Two upright 30 mm stainless rails carry a survey boat's sonar carriage inside a plastic shaft through the hull. Their feet are bolted to brackets on the shaft's walls, but over the seasons the plastic moves the feet about 1.5 mm apart, and the carriage's bushes have only 0.25 mm of play. Design the piece that keeps the rails at their pitch. From the midpoint between them, the rails stand at x = -150 and 150; the shaft's walls are at x = -230 and 230 and at y = -205. The sonar passes between x = -115 and 115, from y = -111 onward. It's under seawater for good. Ten a year.

A straight bar between the rails would lie in the sonar's way, so the tie goes round behind it as a U. Its back runs from y = -195 to -130 and stands 19 mm off the sonar and 10 mm off the wall. The two arms are 61 mm wide and leave 248 mm between them, 9 mm clear of the sonar on each side.

I cut it from 10 mm stainless 316 plate, the same metal as the rails, so it welds to them and sets up no corrosion pair. The 65 mm deep back resists the arms spreading when the plastic pulls on the feet.

Each rail fits a 30.2 mm hole and is welded in from below, where the bead is dressed flush so that the foot still sits flat on its bracket. With square edges the bead would have only the 0.1 mm gap round the rail to sink into, and dressing would grind nearly all of the weld away. So each hole has a 4 mm x 45° chamfer on its underside, which the weld fills. That still leaves 6.9 mm of plate at the arm's inner edge. All corners are rounded to 15 mm.

The part in build123d (millimetres):

```python
"""Guide tie. Holds the guides' feet at their pitch, however the trunk's walls grow, and passes behind the sonar."""

from build123d import *

POOL_X = 2825
LIFT_Y = -95
GUIDE_D = 30
GUIDE_PITCH = 300
TIE_T = 10
TIE_BACK = (-290, -225)
WELD_CHAMFER = 4  # at 45 degrees, under each hole
BELOW = (Align.CENTER, Align.CENTER, Align.MAX)
ABOVE = (Align.CENTER, Align.CENTER, Align.MIN)


def grid(place, dx, dy, nx=2, ny=2):
    return [place * Pos((i - (nx - 1) / 2) * dx, (j - (ny - 1) / 2) * dy) for i in range(nx) for j in range(ny)]


def lifted(places, z):
    return [p * Pos(0, 0, z) for p in places]


def holes(frame, places, d, depth=60, start=5):
    """Holes down the z axes of places, in the piece that stands at frame."""
    with Locations(*(frame.inverse() * p * Pos(0, 0, start) for p in places)):
        Cylinder(d / 2, depth + start, align=BELOW, mode=Mode.SUBTRACT)


LIFT = Pos(POOL_X, LIFT_Y)
GUIDES = grid(LIFT, GUIDE_PITCH, 0, 2, 1)

# The guides are welded in from below, in a chamfer that is dressed flush
back, front = (y - LIFT_Y for y in TIE_BACK)
with BuildPart() as plate:
    with BuildSketch() as outline:
        for half, start, mode in ((GUIDE_PITCH / 2 + 35, back, Mode.ADD), (GUIDE_PITCH / 2 - 26, front, Mode.SUBTRACT)):
            with Locations((0, start)):
                Rectangle(2 * half, 30 - start, align=(Align.CENTER, Align.MIN), mode=mode)
        fillet(outline.vertices(), 15)
    extrude(amount=TIE_T)
    holes(LIFT, lifted(GUIDES, TIE_T), GUIDE_D + 0.2)
    with Locations(*(LIFT.inverse() * p for p in GUIDES)):
        Cone(GUIDE_D / 2 + 0.1 + WELD_CHAMFER, GUIDE_D / 2 + 0.1 - WELD_CHAMFER, 2 * WELD_CHAMFER, align=ABOVE, mode=Mode.SUBTRACT)

result = plate.part
```
